A small robot drives each wheel by a chain from a gearmotor. This part holds the motor on the frame and sets the chain's tension. 40 are needed a year, for indoor use.

Coordinates are (rearward, up) in mm from the wheel axis.
- Frame bar: flat outer face from 20 to 40 below the axis, with M5 threads at (-154, -30), (-130, -30) and (-106, -30).
- Motor: shaft at (-132.4, -103.4), mounting face in the plane of the bar's face, pilot 18 across and 3 high. M5 threads at -146.4 and -86.4, each at heights -124.4 and -82.4. A slotted ear takes an M5 bolt at (-173, -98).
- The shaft's distance from the wheel axis must adjust by at least 4 mm.
- Chain pull at stall: 310 N.
- Keep clear of a cross rail ahead of -206, whose screw heads reach down to -44, and of an upright behind -57. The chain runs 9 mm outboard of the bar's face.

Everything lies in one plane, so a flat plate does the job: 4 mm 5052 aluminium, laser-cut and deburred. It is thicker than the 3 mm pilot, and a low screw head on it still stays inside the chain's 9 mm.

Three slots, 5.5 mm wide with 6 mm of travel, lie over the bar's threads. The chain slopes at 38 degrees, so 6 mm along the bar changes the centre distance by 6 x cos 38 = 4.7 mm. Of the 310 N pull, about 245 N acts along the slots, and three clamped M5 screws hold that by friction.

The motor's pilot sits in an 18.3 mm hole, which locates the shaft; four screws and the ear's bolt pass through 5.5 mm holes. The upper front corner is notched back to -202 and down to -45. With the plate slid 3 mm forward, 1 mm is left to the rail, and its screw heads clear by 1 mm. The rear edge at -72.4 stays well off the upright. One more slot and a 4.5 mm hole are spare.

CAD program (OpenSCAD, mm):

```openscad
// Motor plate.

$fn = 96;

CHAIN_CENTRES = 168;  // 40 links
CHAIN_SLOPE = 38;
MOTOR_Y = -CHAIN_CENTRES * cos(CHAIN_SLOPE);
MOTOR_Z = -CHAIN_CENTRES * sin(CHAIN_SLOPE);
MOTOR_PILOT_D = 18;
MOTOR_BOLTS = [for (u = [-14, 46], v = [-21, 21]) [u, v]];
MOTOR_SLOT = 6;  // the motor's plate slides this far to tension the chain; its screws are reached between the spokes
MOTOR_EAR_AT = [-173, -98];
SPARE_SLOT_AT = [-172, -86];
SPARE_HOLE_AT = [-186, -74];
RAIL = 20;
FRAME_TOP = -20;
FRAME_MID = FRAME_TOP - RAIL / 2;
FRAME_BOTTOM = FRAME_TOP - RAIL;
FRONT_Y = -226;
PLATE_T = 4;
MOTOR_PLATE_BOLT_Y = [-154, -130, -106];
CLEAR_4 = 4.5;
CLEAR_5 = 5.5;

rear = MOTOR_Y + 60;
notch = FRONT_Y + RAIL + MOTOR_SLOT / 2 + 1;

// Rounds every corner, inner and outer, to radius r.
module rounded(r) {
    offset(r = r) offset(delta = -r)
        offset(r = -r) offset(delta = r)
            children();
}

module slot(centres, d) {
    hull()
        for (x = [-centres / 2, centres / 2])
            translate([x, 0]) circle(d = d);
}

module outline() {
    difference() {
        rounded(2)
            polygon([
                [notch, FRAME_TOP],
                [notch, FRAME_BOTTOM - 5],
                [FRONT_Y + 4, FRAME_BOTTOM - 5],
                [-150, -148],
                [rear, -136],
                [rear, -70],
                [-98, FRAME_TOP]
            ]);
        for (p = [for (y = MOTOR_PLATE_BOLT_Y) [y, FRAME_MID], SPARE_SLOT_AT])
            translate(p) slot(MOTOR_SLOT, CLEAR_5);
        for (p = [for (b = MOTOR_BOLTS) [MOTOR_Y, MOTOR_Z] + b, MOTOR_EAR_AT])
            translate(p) circle(d = CLEAR_5);
        translate(SPARE_HOLE_AT) circle(d = CLEAR_4);
        translate([MOTOR_Y, MOTOR_Z]) circle(r = MOTOR_PILOT_D / 2 + 0.15);
    }
}

linear_extrude(height = PLATE_T) outline();
```
